Design the upright that divides the long sides of a machine enclosure. One stands in the front and one in the rear, and a single design should serve both: 1,200 a year. Datum: middle of the outer face at its foot; x to the right seen from outside, depth inward, z up; mm.

- It stands between base and roof, 1,075 apart, held by M8 bolts at x=±18, depth 18, through 4 mm steel end plates welded into it. Spanners come from inside.
- Removable panels on both sides are flush with its face, with edges at x=±43 and a gap of 3.
- Foam strips on the panels' backs, at depth 25, are 9 wide, 4.5 thick and centred at x=±54. Press them to 3.
- Latch cams clamp at depth 30 and reach to x=±58.
- In the front only, a control fascia replaces the upper right panel. Its rear edge is at depth 28, and two M6 screws enter at x=58, z=816 and 1,028.

Both neighbours of this post are panels in one plane, so its section is a symmetrical hat: an 80 mm face, two returns and two lips. It is laser cut from 2 mm DC01 and folded, which needs no tool of its own.

The lips do the work. Their front lies 28 mm deep, 3 mm behind the panels' backs, and so presses the 4.5 mm foam by a third. Their back lies at 30 mm, where the latch cams clamp. Each lip is 30 mm wide and ends 70 mm from the middle. That leaves the cam an overlap of 12 mm.

The fascia rests on the right lip. Two millimetres of sheet would give an M6 screw only two turns of thread, so the lip has two 8.7 mm holes for press-in nuts, at 816 and 1,028 mm.

The rear post has the same holes and leaves them empty. That costs two small cuts and saves a second part number.

The hat is open toward the inside, which gives access to the bolts at both ends.

CAD program (build123d, mm):

```python
"""Middle post."""

from math import radians, sin, tan
from build123d import *

Z = Vector(0, 0, 1)
CUT = Mode.SUBTRACT
CLINCH_NUTS = {6: (8.7, 11, 4), 8: (10.5, 12.7, 5.5)}  # hole, diameter, height
HEIGHT = 1310
DECK = 140
RIM = 95
FRAME_T = 2
EAVES = HEIGHT - RIM
POST_H = EAVES - DECK
MID_POST = 80
LIP = 30
LIP_DEPTH = 28
GAP = 3
SILL = 2
FASCIA_H, FASCIA_SCREW_SIDE, FASCIA_SCREW_END = 302, 15, 45
FASCIA_Z = EAVES - SILL - FASCIA_H
LATCH_GRIP = LIP_DEPTH + FRAME_T


def route(points, radii, close=False):
    """Straight runs through the points, with an arc of the given radius at each corner; a negative one is a chamfer."""
    points, ends, edges = [Vector(p) for p in points], [], []
    for k, (p, r) in enumerate(zip(points, radii)):
        if r:
            a, b = (points[k - 1] - p).normalized(), (points[(k + 1) % len(points)] - p).normalized()
            half = radians(a.get_angle(b)) / 2
            arc = (p + a * (r / tan(half)), p + (a + b).normalized() * (r / sin(half) - r), p + b * (r / tan(half)))
            ends.append(arc if r > 0 else (p - a * r, p - b * r))
        else:
            ends.append((p,))
    for here, onward in zip(ends, ends[1:] + ends[:1] * close):
        if len(here) > 1:
            edges.append(Edge.make_three_point_arc(*here) if len(here) == 3 else Edge.make_line(*here))
        if (onward[0] - here[-1]).length > 1e-6:
            edges.append(Edge.make_line(here[-1], onward[0]))
    return Wire(edges)


def outline(points):
    """A sketch through (u, v) or (u, v, corner radius)."""
    face = Face(route([p[:2] for p in points], [p[2] if len(p) > 2 else 0 for p in points], close=True))
    return face if face.normal_at().Z > 0 else -face


def disc(d, at=(0, 0)):
    return Face(Wire.make_circle(d / 2, Plane((*at, 0))))


def strip(points, t, r=None):
    """The section of a bent sheet that lies to the right of the line. Inside radii are r, t, or a point's third number."""
    line = [Vector(p[:2]) for p in points]
    ways = [(b - a).normalized() for a, b in zip(line, line[1:])]
    near, far = [], []
    for p, given, a, b in zip(line, points, ways[:1] + ways, ways + ways[-1:]):
        inside, turn = given[2] if len(given) > 2 else r or t, a.cross(b).Z
        radii = (0, 0) if abs(turn) < 1e-9 else (inside, inside + t) if turn > 0 else (inside + t, inside)
        q = p + (a + b).cross(Z) * (t / (1 + a.dot(b)))
        near.append((p.X, p.Y, radii[0]))
        far.append((q.X, q.Y, radii[1]))
    return outline(near + far[::-1])


def prism(sketches, start, end, on=Plane.XY, mode=Mode.ADD, taper=0):
    """Extrudes a sketch, or several, from start to end along the plane's normal."""
    faces = [on.offset(start) * s for s in (sketches if isinstance(sketches, list) else [sketches])]
    extrude(Sketch(faces), abs(end - start), dir=on.z_dir * (1 if end > start else -1), taper=taper, mode=mode)


def holes(d, spots, start, end, on=Plane.XY):
    prism([disc(d, s) for s in spots], start, end, on, CUT)


FRONT = Plane.XZ
FASCIA_SCREW_Z = (FASCIA_SCREW_END, FASCIA_H - FASCIA_SCREW_END)


def fascia_nut_holes(edge):
    return [(edge + GAP + FASCIA_SCREW_SIDE, FASCIA_Z - DECK + z) for z in FASCIA_SCREW_Z]


wing = [(MID_POST / 2 + LIP, LIP_DEPTH), (MID_POST / 2, LIP_DEPTH), (MID_POST / 2, 0)]
with BuildPart() as post:
    prism(strip(wing + [(-u, v) for u, v in wing[::-1]], FRAME_T), 0, POST_H)
    holes(CLINCH_NUTS[6][0], fascia_nut_holes(MID_POST / 2), -LIP_DEPTH, -LATCH_GRIP, FRONT)

result = post.part
```
